One stands along each side of a robot's turret, under its sheet hood and front plate, and closes the gap at their side edges against rain.

- Datum: turret axis and the floor's top face.
- Sheets' inner faces: roof 55 mm above the floor, rear 182 mm behind the axis, front 182 mm ahead. The front slopes at 45 degrees from 5 mm up to the roof. Bends have a 4 mm inner radius.
- The sheets end 107.5 mm from the middle. A wall stands at 108 mm, and a cross rib ends at 97.8 mm.
- The wall has a cable opening from 10 mm ahead to 150 mm behind the axis, 25 to 47 mm above the floor. It must stay clear.
- M5×20 screws come up through the floor 103 mm from the middle, 100 mm ahead and 120 mm behind, and reach 10 mm above it.
- Load: the sheets' weight and sealant only.
- 20 a year.

The sheets need something to be bedded on all along their side edges. A plate standing on edge gives that land, and its outline can follow roof, slope and rear in one cut. So it is a laser part, from 10 mm 5052-H32.

Thickness decides the rest. Between rib and wall there is just over 10 mm, and 10 mm fills it: the sheets overlap the edge by 9.5 mm, wide enough for a bead of sealant. It also leaves 2.5 mm on each side of an M5 thread tapped into the lower edge. A 6 mm plate would leave only 0.5 mm there.

The two corners under the bends have a 4 mm radius, to match the sheets. The cable opening is 160 × 22 mm with 8 mm corners, in line with the wall's. The threads end below it. The plate is flat and has no hand, so the same piece serves both sides.

The model, in build123d:

```python
"""Hood frame. Lies against the wall, and is the land on which the side edges of hood and front plate are bedded.

The turret's axis is z, and the front is toward -y. The floor's top face lies at z = 516, not at zero.
"""

import math
import re
from typing import NamedTuple
from build123d import *

PITCH = {3: 0.5, 4: 0.7, 5: 0.8, 6: 1, 8: 1.25, 10: 1.5, 12: 1.75}  # ISO 261
WALL = 10
COVER_T = 3
TURRET_FLOOR = 516
TURRET_END = 182
HOOD_TOP = 574
SLOPE_FOOT = 522
BEND_R = 4
HOOD_FRAME_X = 98
CABLE_WINDOW = (-10, 150, 541, 563, 8)
WAYS = {"+x": (1, 0, 0), "-x": (-1, 0, 0), "+y": (0, 1, 0), "-y": (0, -1, 0), "+z": (0, 0, 1), "-z": (0, 0, -1)}
HANGING = (Align.CENTER, Align.CENTER, Align.MAX)


def grid(us, vs):
    return [(u, v) for u in us for v in vs]


def both(half, centre=0):
    return centre - half, centre + half


def seat(way, level, point=(0, 0)):
    """A place whose z points along way. The point is (y, z) across x, (x, z) across y and (x, y) across z."""
    origin = list(point)
    origin.insert("xyz".index(way[1]), level)
    return Plane(tuple(origin), x_dir=(0, 1, 0) if way[1] == "x" else (1, 0, 0), z_dir=WAYS[way]).location


def seats(way, level, points):
    return [seat(way, level, point) for point in points]


def rect(u0, u1, v0, v1, radius=0):
    with BuildSketch() as sketch:
        with Locations(((u0 + u1) / 2, (v0 + v1) / 2)):
            Rectangle(abs(u1 - u0), abs(v1 - v0))
        if radius:
            fillet(sketch.vertices(), radius)
    return sketch.sketch


def blended(shape, *corners):
    """The sketch with a radius at the corner nearest each (u, v, radius)."""
    with BuildSketch() as sketch:
        add(shape)
        for u, v, radius in corners:
            fillet(sketch.vertices().sort_by_distance((u, v, 0))[0], radius)
    return sketch.sketch


def outline(*corners):
    """A polygon through (u, v) or (u, v, corner radius)."""
    points = [tuple(corner[:2]) for corner in corners]
    if sum(a[0] * b[1] - b[0] * a[1] for a, b in zip(points, points[1:] + points[:1])) < 0:
        points.reverse()
    with BuildSketch() as sketch:
        Polygon(*points, align=None)
    return blended(sketch.sketch, *[corner for corner in corners if len(corner) == 3])


def pad(axis, start, end, sketch, mode=Mode.ADD):
    """Extrudes a sketch along x, y or z between two levels."""
    plane = {"x": Plane.YZ.offset(start), "y": Plane.XZ.offset(-start), "z": Plane.XY.offset(start)}[axis]
    way = Vector(WAYS["+" + axis]) * math.copysign(1, end - start)
    extrude([plane * face for face in sketch.faces()], abs(end - start), dir=way, mode=mode)


def drill(places, diameter, depth):
    with Locations(*places):
        Cylinder(diameter / 2, depth, align=HANGING, mode=Mode.SUBTRACT)


def thread(places, size, depth):
    """Tapped holes, with the core drill's run-out under them."""
    drill(places, size, depth)
    drill(places, round(size - PITCH[size] + 0.01, 1), depth + 2 * PITCH[size])


def screw_size(name):
    return tuple(int(number) for number in re.search(r"M(\d+)x(\d+)", name).groups())


class Screws(NamedTuple):
    """A screw pattern. Its places lie on the tapped face and point at the heads, which bear `grip` above it."""
    name: str
    grip: float
    places: list

    def within(self, frame):
        return self._replace(places=[frame.inverse() * place for place in self.places])

    def at(self, *frames):
        return self._replace(places=[frame * place for frame in frames for place in self.places])

    @property
    def depth(self):
        size, length = screw_size(self.name)
        return math.ceil(length - self.grip + 1.5 * PITCH[size])


def tap(*patterns, depth=None):
    for screws in patterns:
        thread(screws.places, screw_size(screws.name)[0], depth or screws.depth)


SLOPE_TOP = (HOOD_TOP - SLOPE_FOOT - TURRET_END - COVER_T, HOOD_TOP)
HOOD_FRAME_SCREWS = Screws("Cap screw M5x20", 10, seats("-z", TURRET_FLOOR, grid(both(HOOD_FRAME_X + WALL / 2), (-100, 120))))


def rib_section():
    under = HOOD_TOP - COVER_T
    ridge = SLOPE_TOP[0] + COVER_T * (math.sqrt(2) - 1)
    return [(ridge - 20, TURRET_FLOOR), (ridge + 10, TURRET_FLOOR), (ridge + 10, under), (ridge, under), (ridge - 20, under - 20)]


ridge, foot = rib_section()[3], SLOPE_FOOT - COVER_T * (math.sqrt(2) - 1)
section = outline((-TURRET_END, TURRET_FLOOR), (TURRET_END, TURRET_FLOOR), (TURRET_END, ridge[1], BEND_R), ridge,
                  (-TURRET_END, foot, BEND_R))
with BuildPart() as part:
    pad("x", HOOD_FRAME_X, HOOD_FRAME_X + WALL, section - rect(*CABLE_WINDOW))
    tap(HOOD_FRAME_SCREWS)

result = part.part
```
